Each rotor of a small quadcopter turns on a short upright shaft, which also carries its gear. Heights are in millimetres from the lower face of the lower bearing.

- Two ball bearings, bore 3, width 2, at 0 to 2 and 7.2 to 9.2. Their inner rings are 4 across; the outer rings begin at 5.1. The shaft must slide in from below without force on the balls.
- Gear hub from 9.5 to 14.1 and rotor hub from 14.35 to 21.7, both with a 3.025 bore and two flats 2.64 apart. Two gate pockets in the gear hub's top face cut the uppermost 0.4 off its flats.
- Above that the rotor has a web 1.1 thick with a 2.35 hole. An M1.6 × 5 screw with a 3.1 head clamps it from above, and must not crush the plastic.
- Torque 12 mN m at peak, lift 0.5 N upward, 5,600 rpm.
- Outdoors, damp grass.
- 240,000 a year.

Damp grass asks for stainless, and 303 cuts freely enough to turn, drill and tap a piece this small from bar. The journal is 2.985 mm, so it slides through the 3 mm bearings. A 4 mm head below carries the lift into the lower inner ring and stays clear of the outer one.

From 9.5 mm up, two flats 2.6 mm apart drive both hubs. At peak torque, 12 N mm over an arm of about 1 mm puts 12 N on each flat, or about 3.9 N/mm² on average over half its width and the 4.2 mm that the pockets leave in the gear's hub, and about twice that at the flat's edge.

The shaft ends in a shoulder at 21.7 mm, on which the rotor's web sits. A 2.3 mm spigot goes on through the web for 1.06 mm. The screw head lands on steel after squeezing the web by 0.04 mm, so tightening can't crush it. The thread is 5.6 mm deep for 5 mm of screw, and leaves 0.5 mm of wall at the flats and 0.35 mm in the spigot.

CAD program (build123d, mm):

```python
"""Rotor shaft. Its head bears under the lower bearing, at z = 0; the flats drive gear and rotor."""

import math
from build123d import *

SCREW_D = 1.6
SCREW_PITCH = 0.35
POD_FLOOR = 27.6
BEARING_BORE = 3
BEARING_W = 2
BEARING_Z = (18.4, POD_FLOOR - BEARING_W)
JOURNAL_PLAY = 0.015  # the shaft slides through its bearings, so that no push goes through the balls
SHAFT_D, SHAFT_FLATS, SHAFT_HEAD_D, SHAFT_HEAD_H, SHAFT_TOP = BEARING_BORE - JOURNAL_PLAY, 2.6, 4, 0.8, 40.1
SPIGOT_D = 2.3
WEB_SQUEEZE = 0.04
SHAFT_CHAMFER, SHAFT_THREAD, SHAFT_DRILLED = 0.1, 5.6, 6.6
END_PLAY = 0.3
GEAR_Z = POD_FLOOR + END_PLAY
ROTOR_WEB = 1.1
SPIGOT_L = ROTOR_WEB - WEB_SQUEEZE


def slope(degrees):
    return math.tan(math.radians(degrees))


def outline(*runs, radius=0):
    """A face in XY from corners and curves: a point is a corner, a list of three points an arc, a longer list a spline."""
    runs = [run if isinstance(run, list) else [run] for run in runs]
    edges = []
    for run, following in zip(runs, runs[1:] + runs[:1]):
        if len(run) > 1:
            edges.append(Edge.make_three_point_arc(*run) if len(run) == 3 else Edge.make_spline([Vector(p) for p in run]))
        if run[-1] != following[0]:
            edges.append(Edge.make_line(run[-1], following[0]))
    face = Face(Wire(edges))
    face = face if face.normal_at().Z > 0 else -face
    return face.fillet_2d(radius, face.vertices()) if radius else face


def disc(radius, x=0, y=0):
    return Pos(x, y) * Face(Wire.make_circle(radius))


def inset(face, by):
    """An outline of lines and arcs, smaller all round."""
    return Face(face.outer_wire().offset_2d(-by, kind=Kind.INTERSECTION))


def prism(face, start, end, draft=0):
    """An outline drawn from one height to another; with draft it narrows on its way."""
    if not draft:
        return Solid.extrude(Pos(0, 0, start) * face, (0, 0, end - start))
    narrow = inset(face, abs(end - start) * slope(draft))
    return Solid.make_loft([(Pos(0, 0, z) * section).outer_wire() for z, section in ((start, face), (end, narrow))], ruled=True)


def turned(*corners):
    """A half section (r, z) revolved about Z."""
    return Solid.revolve(Plane.XZ * outline(*corners), 360, Axis.Z)


SHOULDER_AT = SHAFT_TOP - BEARING_Z[0]
SHAFT_L = SHOULDER_AT + SPIGOT_L
FLATS_FROM = GEAR_Z - BEARING_Z[0]

with BuildPart() as shaft:
    add(turned((0, -SHAFT_HEAD_H), (SHAFT_HEAD_D / 2, -SHAFT_HEAD_H), (SHAFT_HEAD_D / 2, 0), (SHAFT_D / 2, 0), (SHAFT_D / 2, SHOULDER_AT), (0, SHOULDER_AT)))
    chamfer(shaft.edges().group_by(Axis.Z)[-1], SHAFT_CHAMFER)
    add(prism(disc(SPIGOT_D / 2), SHOULDER_AT, SHAFT_L))
    with BuildSketch(Plane.XY.offset(FLATS_FROM)):
        with GridLocations(0, SHAFT_FLATS + 1, 1, 2):
            Rectangle(SHAFT_HEAD_D, 1)
    extrude(amount=SHAFT_L, mode=Mode.SUBTRACT)
    with Locations((0, 0, SHAFT_L)):
        Hole(SCREW_D / 2, SHAFT_THREAD)
        Hole((SCREW_D - SCREW_PITCH) / 2, SHAFT_DRILLED)

result = shaft.part
```
